A laboratory unit of 45 kg is built on a flat steel tray, 2 mm thick, 445 mm wide and 577 mm front to back. Two people lift it by the tray's front and rear edges. Design the stiffener that goes underneath, two per tray.

1. Carry the whole 45 kg, spread over the tray, between the lifted edges, with less than 1 mm of sag.
2. The tray's underside is 25 mm above the bench; stay at least 5 mm clear of the bench.
3. From the tray's centreline, the strips from 35 to 135 mm on each side are free of fixings, with one exception: two M4 nuts, 8 mm across, 93 mm left of centre and 398 and 498 mm from the front edge. With their screws they project 2.5 mm, and nothing may touch them.
4. Length available: 5 to 572 mm from the front edge.
5. It is fixed permanently before the tray is finished, and sees drips and wiping.
6. 400 a year.

The lift makes the tray a beam: 441 N × 577 mm / 8 = 31.8 N·m. A top-hat section puts metal far from the tray within the 20 mm allowed. It is 16 mm deep, with a 30 mm web and two 14 mm brims, in 1.2 mm DC01 steel.

One channel has a second moment of area of about 4,150 mm⁴. Two of them, without help from the tray, see 31 MPa and sag 0.6 mm.

The open side faces the tray, so the two M4 nuts sit in the hollow when the left channel is centred on them. The brims have 12 mm of flat for spot welds. At 540 mm long the channel reaches nearly to both lifted edges, and it leaves 9 mm above the bench.

It is a laser-cut strip with four bends of one 2 mm radius, powder coated together with the tray after welding.

CAD program (build123d, mm):

```python
"""Channel. Origin: on the tray's underside, 93 mm from its centreline and 288.5 mm from its front edge; z points up."""

from build123d import *

THIN = 1.2
BEND_R = 2
CHANNEL_W = 30
CHANNEL_H = 16
CHANNEL_BRIM = 14
CHANNEL_L = 540


def folded(plane, line, t, start, end):
    """Sheet bent along its middle line, from start to end across the plane."""
    with BuildPart() as sheet:
        with BuildSketch(plane.offset(start)):
            with BuildLine():
                FilletPolyline(*line, radius=BEND_R + t / 2)
            trace(line_width=t)
        extrude(amount=end - start, dir=plane.z_dir)
    return sheet.part


x, brim, m = (CHANNEL_W - THIN) / 2, CHANNEL_W / 2 + CHANNEL_BRIM, THIN / 2
half = [(brim, -m), (x, -m), (x, m - CHANNEL_H)]

result = folded(Plane.XZ, half + [(-x, z) for x, z in half[::-1]], THIN, -CHANNEL_L / 2, CHANNEL_L / 2)
```
